A small robot gripper has two sliding jaws, each with one of these fingers; the second is fitted half a turn round.

Datum: z = 0 on the palm's face, y = 0 where the jaws meet, x = 0 on the gripper's axis. The finger starts from a rack under the palm, in a channel 6.1 mm wide centred on x = -20.85, with its floor at z = -5.04. The rack has M2.5 threads there at y = -6.7 and 12.8, and ends at y = 16. The finger comes up through a slot in the palm 6.7 mm wide, which starts at y = -10. Nothing but the finger may stand above the palm.

It carries a 0.8 mm rubber pad that faces y = 0, should grip across about 48 mm, centred on x = 0, and reaches z = 38.5. A stalled grip pushes it open with 177 N, 1 mm below the tip. Indoor use, 200 a year.

The force acts at the middle of a wide blade, but the finger can be held only at one edge, through a narrow slot. That bends and twists the neck.

At the palm's face the moment is 177 x 37.5 = 6.6 N m. A 3.2 mm blade alone would be far too weak on a 6 mm neck, so a gusset behind it, 5.5 mm deep and 14 mm high, makes the section 8.1 mm deep there. Bending alone then gives about 100 MPa. With the twist I estimate a local peak near 440 MPa, still to be tested, so the material is 7075, which yields at 503.

The finger is milled from bar in one piece. Its foot, 6 x 25.5 mm, lies in the rack's channel with a screw before and behind the blade. At 3.5 mm thick it leaves button heads 0.14 mm below the palm's face. The blade is 47.7 mm wide and clears the palm by 0.5 mm.

The part in build123d (millimetres):

```python
"""Finger. Here the palm's face lies at z = 140.14 (PALM_AT), not at z = 0; x and y are as in the brief."""

from functools import cache
from build123d import *

PALM_AT = 140.14
FINGER_H = 38.48
CLEAR = {2.5: 2.7, 3: 3.4, 4: 4.5}
RACK_Y = (-52, 16)
RACK_STEP_Z = 135.1
FINGER_W, FINGER_T, FINGER_R, FINGER_GAP, PAD_T = 47.7, 3.2, 2.5, 0.5, 0.8
FOOT_W = 6
FOOT_T = 3.5
TOE_Y = -9.5
TOE_ROOT_Y = -3.5
NECK_R = 1.25
FINGER_SCREW_Y = (-6.7, 12.8)
GUSSET = (5.5, 14)  # behind the neck, so that a stalled grip at the tips doesn't bend the finger
UP = (Align.CENTER, Align.CENTER, Align.MIN)


def patch(xs, ys, radius=0, mode=Mode.ADD):
    """A rectangle between two x and two y, in the open sketch."""
    size = abs(xs[1] - xs[0]), abs(ys[1] - ys[0])
    with Locations((sum(xs) / 2, sum(ys) / 2)):
        return RectangleRounded(*size, radius, mode=mode) if radius else Rectangle(*size, mode=mode)


def across(width):
    return -width / 2, width / 2


def corners(sketch, *points):
    return [sketch.vertices().sort_by_distance((x, y, 0))[0] for x, y in points]


def bores(points, d, z0, z1):
    """Flat-bottomed holes along Z, in the open part."""
    with Locations(*[(x, y, z0) for x, y in points]):
        Cylinder(d / 2, z1 - z0, align=UP, mode=Mode.SUBTRACT)


FOOT_XS = (-FINGER_W / 2, FOOT_W - FINGER_W / 2)
FINGER_SCREWS = [(sum(FOOT_XS) / 2, y) for y in FINGER_SCREW_Y]


def blade_outline(neck_r=0):
    """The finger as seen along its travel: x across, z up."""
    with BuildSketch() as outline:
        patch(across(FINGER_W), (PALM_AT + FINGER_GAP, PALM_AT + FINGER_H))
        fillet(outline.vertices().group_by(Axis.Y)[-1], FINGER_R)
        if neck_r:
            patch(FOOT_XS, (RACK_STEP_Z, PALM_AT + FINGER_GAP))
            fillet(corners(outline, (FOOT_XS[1], PALM_AT + FINGER_GAP)), neck_r)
    return outline.sketch


FOOT_TOP, FINGER_BACK = RACK_STEP_Z + FOOT_T, PAD_T + FINGER_T


@cache
def make_finger():
    with BuildPart() as finger:
        extrude(Plane.XZ.offset(-PAD_T) * blade_outline(NECK_R), -FINGER_T)
        with BuildSketch(Plane.YZ.offset(FOOT_XS[0])):
            patch((TOE_Y, RACK_Y[1]), (RACK_STEP_Z, FOOT_TOP))
            patch((TOE_ROOT_Y, PAD_T), (FOOT_TOP, PALM_AT))
            Polygon((FINGER_BACK, FOOT_TOP), (FINGER_BACK + GUSSET[0], FOOT_TOP), (FINGER_BACK, FOOT_TOP + GUSSET[1]), align=None)
        extrude(amount=FOOT_W)
        bores(FINGER_SCREWS, CLEAR[2.5], RACK_STEP_Z, FOOT_TOP)
    return finger.part


result = make_finger()
```
